A sheet cover over a robot's pipework slides off forward, so it is open at the rear and slotted along its roof. One piece has to close both openings and stay behind when the cover goes. Heights are from the deck; lengths run forward from the cover's rear edge.

- Cover, outside: 376 mm wide up to 46 mm high, then sloping in to 160 mm wide at 136 mm. Sheet 2 mm.
- Roof slot: 108 mm wide, from the rear edge to a round end about the riser's axis at 322 mm. The riser is 95 mm across. Below 142 mm high it bends rearward, its axis on a 60 mm radius.
- A pipe 89 mm across leaves rearward, its axis 82 mm high, already in place.
- M5 threads: at ±165 mm, 10 mm high, in blocks whose rear faces lie at 2 mm; and at ±42 mm, 206.5 mm forward, in a block whose top is 134 mm high.
- It keeps out spray and debris; it needn't seal.
- 100 a year.

A single 2 mm sheet of DC01 closes both openings: an end wall with two flaps that fold shut under the pipe, and a tongue bent forward from its top edge. The tongue rests on the forward block with its upper face at 136 mm, flush with the roof. Laser cutting and one bend need no special tool.

The wall follows the cover's inside, so that the cover can slide over it. It has 1 mm to spare at the sides, slopes and top. Powder on both parts takes about 0.16 mm of this, and a folded cover strays by some 0.5 mm in width, which leaves 0.34 mm even if all of it falls on one side. With a gap of only 0.1 mm the cover would jam. The pipe is already there when this piece is fitted. The wall therefore has an opening at least 92 mm wide from its lower edge up, and drops over the pipe from above. Without flaps this would leave a hole 92 mm wide and 37.5 mm high under the pipe, which would let in spray and debris. The two flaps are 70 mm high at the sides, with a hollow of 46 mm radius about the pipe's axis. Each hangs on two lands, 5 mm wide, in a slit 2 mm wide. The fitter bends the flaps out rearward, lowers the wall, and pushes them shut from behind with a flat bar. At DC01's highest strength, 410 N/mm², a flap's lands yield at 4.1 N m, or some 90 N at 45 mm from the fold. With the flaps shut, no gap about them or the pipe is over 3 mm wide. Each bend hardens the lands, so the flaps are opened only when this piece must come off, and a piece with a cracked land is replaced. The cover comes off without touching them.

The tongue is 106 mm wide in the 108 mm slot. It reaches 297 mm forward and ends in a hollow of 54 mm radius, which continues the slot's round end. It leaves 6 mm beside the riser and 2.5 mm behind it, where the bend has begun. Two screws hold the wall and two the tongue, so neither flaps. Small reliefs beside the bend keep the sheet from tearing. The piece is powder coated flat but for the tongue; the lands, where bending cracks the powder, are touched up with paint once the flaps are shut.

The model, in OpenSCAD:

```openscad
// Cover end, with its flaps shut. y points up, with the deck at 454; z points rearward, with the cover's rear edge at 2.
// In the constants that edge lies at 292, and lengths grow rearward.

$fn = 96;
eps = 0.01;

CLEAR_5 = 5.5;  // ISO 273 medium
DECK_Z = 454;
COVER_T = 2;
COVER_R = 2;
COVER_W = 376;
COVER_REAR = 292;
COVER_Z = 590;
SKIRT_Z = 500;
CROWN_W = 160;
RISER_HOLE = 108;
TONGUE_W = RISER_HOLE - 2;  // fills the slot by which the cover slides forward off the riser
TONGUE_SHORT = 25;
CLEAT = 20;
CLEATS = [-165, 165];
PIPE_Z = 536;
PIPE_D = 89;
BEND_R = 60;
ELBOW_LEG = 48;
PAN_Y = -30;
FOOT_Y = PAN_Y + BEND_R + ELBOW_LEG;
PEDESTAL_T = 15;
TONGUE_SCREWS = [for (x = [-42, 42]) [x, FOOT_Y + PEDESTAL_T / 2]];
FLAP_W = 52;  // from the middle
FLAP_H = 70;  // from the deck
FLAP_SLIT = 2;  // as wide as the sheet is thick, so that the lands don't crease
LANDS = [12, 58];  // heights at which a flap hangs on the wall
LAND_W = 5;

SIDE_RUN = (COVER_W - CROWN_W) / 2;

inset = COVER_T + 1;  // the gap of 1 takes up the powder and the folded cover's tolerance
angle = atan2(COVER_Z - SKIRT_Z, SIDE_RUN);
edge = TONGUE_W / 2;
corner = COVER_R + COVER_T;
corner_r = 3;
fold = FLAP_W + FLAP_SLIT;
rear = COVER_T - COVER_REAR;  // from lengths along the cover to z

module pad(x0, x1, y0, y1) {
    translate([x0, y0]) square([x1 - x0, y1 - y0]);
}

module outline() {
    x = COVER_W / 2 - inset;
    shoulder = SKIRT_Z - inset * tan(45 - angle / 2);
    crown = CROWN_W / 2 - inset * tan(angle / 2);
    hull() {
        offset(r = corner_r) offset(delta = -corner_r)
            polygon([
                [x, DECK_Z], [x, shoulder], [crown, COVER_Z - inset],
                [-crown, COVER_Z - inset], [-x, shoulder], [-x, DECK_Z]
            ]);
        pad(-x, x, DECK_Z, DECK_Z + corner_r);  // the feet stay sharp
    }
}

// the flaps stand out rearward while the wall drops over the pipe, and are then pushed shut
module flaps() {
    difference() {
        for (s = [0, 1]) mirror([s, 0]) {
            pad(FLAP_SLIT / 2, FLAP_W, DECK_Z + FLAP_SLIT, DECK_Z + FLAP_H);
            for (z = LANDS)
                pad(FLAP_W - eps, fold + eps, DECK_Z + z - LAND_W / 2, DECK_Z + z + LAND_W / 2);
        }
        translate([0, PIPE_Z]) circle(d = PIPE_D + 3);
    }
}

module wall() {
    linear_extrude(COVER_T) {
        difference() {
            outline();
            hull()
                for (y = [DECK_Z - 10, PIPE_Z])
                    translate([0, y]) circle(d = PIPE_D + 3);
            pad(-fold, fold, DECK_Z - 10, DECK_Z + FLAP_H + FLAP_SLIT);
            for (x = CLEATS)
                translate([x, DECK_Z + CLEAT / 2]) circle(d = CLEAR_5);
            // relief for the bend
            pad(-edge - COVER_T, edge + COVER_T, COVER_Z - corner - COVER_T, COVER_Z);
        }
        flaps();
    }
}

// the tongue's side view, with y to the right and z up
module tongue_profile() {
    y = COVER_Z - corner;
    z = COVER_T - corner;
    foot = y - COVER_T - eps;
    end = PAN_Y + TONGUE_SHORT + rear;
    polygon(concat(
        [[foot, 0], [foot, COVER_T]],
        [for (a = [90:-3.75:0]) [y + corner * cos(a), z + corner * sin(a)]],
        [[COVER_Z, end], [COVER_Z - COVER_T, end]],
        [for (a = [0:3.75:90]) [y + COVER_R * cos(a), z + COVER_R * sin(a)]]
    ));
}

module tongue_hole(x, y, d) {
    translate([x, COVER_Z + eps, y + rear])
        rotate([90, 0, 0])
            cylinder(d = d, h = COVER_T + 2 * eps);
}

module tongue() {
    difference() {
        translate([-edge, 0, 0])
            rotate([90, 0, 90])
                linear_extrude(TONGUE_W) tongue_profile();
        tongue_hole(0, PAN_Y, RISER_HOLE);
        for (p = TONGUE_SCREWS) tongue_hole(p[0], p[1], CLEAR_5);
    }
}

union() {
    wall();
    tongue();
}
```
